Around the stator of a small propeller motor, this ring holds twelve magnets and closes their magnetic circuit while turning at 25,000 rpm. Taking heights from the motor's mounting face, the magnets lie from 5 to 11 mm, each 24 degrees wide and 0.14 g, between radii of 6.7 and 7.735 mm, and give about 1.2 T; a bell above has a 16.07 mm spigot from 11 up to a shoulder at 12.7 mm. The ring must stay within 19 mm across and above 3.2 mm, and 8,000 are made a year.

Magnetism sets the wall, not strength. Each magnet sends half its flux each way round: 1.5 mm of width x 1.2 T, through a 1.1 mm wall, is about 1.6 T. A 0.8 mm wall would need 2.3 T, beyond what mild steel carries well. So the bore behind the magnets is 15.5 and the outside 17.7.

Speed is no difficulty. A magnet pulls outward with 0.00014 x 0.0072 x 2,618² = 7 N, which presses it onto the ring and spares the glue.

The ring is turned from S235 tube. Only the top 1.9 mm is opened to 16.1 for the spigot, leaving 0.03 for glue and 0.2 of room below it, so the shoulder sets the height. Both bores are cut in one chucking, which keeps the magnets true to the bell and the air gap even. The ring is 8.5 high and reaches 0.8 below the magnets.

The part in OpenSCAD (millimetres):

```openscad
// Flux ring. The full wall carries the magnets' flux; the counterbore takes the bell's spigot.
//
// Drawn from its lower end, which lies 4.2 (RING_Z) above the motor's mounting face.

$fn = 96;

STATOR_H = 6;
STATOR_Z = 5;
BELL_D = 17.7;
RING_BORE = 16.1;
RING_H = 8.5;
RING_Z = 4.2;
RING_CHAMFER = 0.15;
MAGNET_BORE = 15.5;  // the flux ring's bore behind the magnets
SPIGOT_ROOM = 0.2;   // the room under the bell's spigot
TUBE_TOP = STATOR_Z + STATOR_H;
RING_SEAT_DEPTH = RING_Z + RING_H - TUBE_TOP + SPIGOT_ROOM;

module ring() {
    c = RING_CHAMFER;
    seat_z = RING_H - RING_SEAT_DEPTH;
    rotate_extrude()
        polygon([
            [MAGNET_BORE / 2 + c, 0],
            [BELL_D / 2 - c, 0],
            [BELL_D / 2, c],
            [BELL_D / 2, RING_H - c],
            [BELL_D / 2 - c, RING_H],
            [RING_BORE / 2 + c, RING_H],
            [RING_BORE / 2, RING_H - c],
            [RING_BORE / 2, seat_z],
            [MAGNET_BORE / 2, seat_z],
            [MAGNET_BORE / 2, c],
        ]);
}

ring();
```
